In a toy's battery bay, neighbouring AA cells 14.8 mm apart are joined in series at each end, the plus pole of one to the minus pole of the next. Measured from the bay's floor, the cell axes are 7.3 mm up and the closed door 14.8; the end wall has a slot 1.1 mm wide and 27.7 long for the joining part, open toward the cells over its middle 25.2 mm, and the floor, 1.5 mm thick, has openings of 2.6 by 1.1 mm at 11.6 mm each side of the midpoint between the cells. A coil spring, 5.4 mm outside and of 0.5 mm wire, is soldered on at the minus pole and must sit centred; the current peaks at 0.9 A, cells may leak or sweat a little, and two per toy make 200,000 a year.

One flat plate can do both jobs, so I stamp it from 0.4 mm DC01 steel and nickel-plate it against corrosion and for soldering. Steel is a poorer conductor than brass, but over 14.8 mm of a plate 14.4 high the resistance is about 0.3 mΩ, which is nothing at 0.9 A.

The plate is 27.2 mm wide and slides into the slot from the door side. Two tabs, 2 mm wide, pass through the floor and are bent over behind it, so no screw or glue is needed and a cell can't drag the plate out.

Each cell faces a dimple 1.1 mm high with a 2 mm flat top. At the plus pole it makes the contact. At the minus pole its 4.2 mm base fits the spring's 4.4 mm inside and centres it for soldering. As both dimples are alike, the plate fits either end of the bay until its spring is on. Seen from the cells with the tabs down, one end needs the spring on the right dimple and the other on the left, so half the plates are soldered each way and kept apart.

CAD program (build123d, mm):

```python
"""Bridge contact."""

from math import pi
from build123d import *

WALL = 1.5
CELL_PITCH = 14.8
CELL_DEPTH = 29
STRIP = 0.4
DIMPLE_D = 2
DIMPLE_HIGH = 1.1
BAY_FLOOR = 21.7
CONTACT_HALF = 6.2
CONTACT_HIGH = 14.4
LUG_HALF = 1.5
LUG_LENGTH = 6
TAB_X, TAB_HALF, TAB_BEND, TAB_OVER = 4.2, 1, 0.4, 2.4
ON_BASE = (Align.CENTER, Align.CENTER, Align.MIN)


def contact_tabs(span):
    return -span / 2 - TAB_X, span / 2 + TAB_X


TAB_STRAIGHT = WALL - TAB_BEND
TAB_LENGTH = TAB_STRAIGHT + pi / 2 * (TAB_BEND + STRIP / 2) + TAB_OVER


def contact_outline(span, lug, tab=TAB_LENGTH):
    """A plate over one cell or two, with two tabs through the bay's floor; y runs from the floor toward the door."""
    half, x = span / 2 + CONTACT_HALF, contact_tabs(span)[1]
    edge = [(x - TAB_HALF, 0), (x - TAB_HALF, -tab), (x + TAB_HALF, -tab), (x + TAB_HALF, 0), (half, 0), (half, CONTACT_HIGH - 0.6), (half - 0.6, CONTACT_HIGH)]
    foot = [(-LUG_HALF, 0), (-LUG_HALF, 0.6 - LUG_LENGTH), (0.6 - LUG_HALF, -LUG_LENGTH), (LUG_HALF - 0.6, -LUG_LENGTH), (LUG_HALF, 0.6 - LUG_LENGTH), (LUG_HALF, 0)]
    return edge + [(-x, y) for x, y in reversed(edge)] + (foot if lug else [])


DIMPLE_Y, LUG_HOLE, LUG_HOLE_Y = CELL_DEPTH - BAY_FLOOR, 1.2, 1.6 - LUG_LENGTH


def bent_tab():
    """The end of a tab, bent over behind the bay's floor once the plate is in."""
    with BuildPart() as part:
        with BuildSketch(Plane.YZ):
            with Locations((-TAB_STRAIGHT, STRIP + TAB_BEND)):
                Circle(TAB_BEND + STRIP)
                Circle(TAB_BEND, mode=Mode.SUBTRACT)
                Rectangle(2, 2, align=Align.MAX, mode=Mode.INTERSECT)
            with Locations((-WALL, STRIP + TAB_BEND)):
                Rectangle(STRIP, TAB_OVER, align=(Align.MAX, Align.MIN))
        extrude(amount=TAB_HALF, both=True)
    return part.part


span = CELL_PITCH
lug = False
bent = True

with BuildPart() as part:
    with BuildSketch():
        Polygon(*contact_outline(span, lug, TAB_STRAIGHT if bent else TAB_LENGTH), align=None)
        if lug:
            with Locations((0, LUG_HOLE_Y)):
                Circle(LUG_HOLE / 2, mode=Mode.SUBTRACT)
    extrude(amount=STRIP)
    if bent:
        with Locations([(x, 0) for x in contact_tabs(span)]):
            add(bent_tab())
    for z, mode in ((STRIP, Mode.ADD), (0, Mode.SUBTRACT)):
        with Locations([(x, DIMPLE_Y, z) for x in sorted({-span / 2, span / 2})]):
            Cone(DIMPLE_D / 2 + DIMPLE_HIGH, DIMPLE_D / 2, DIMPLE_HIGH, align=ON_BASE, mode=mode)

result = part.part
```
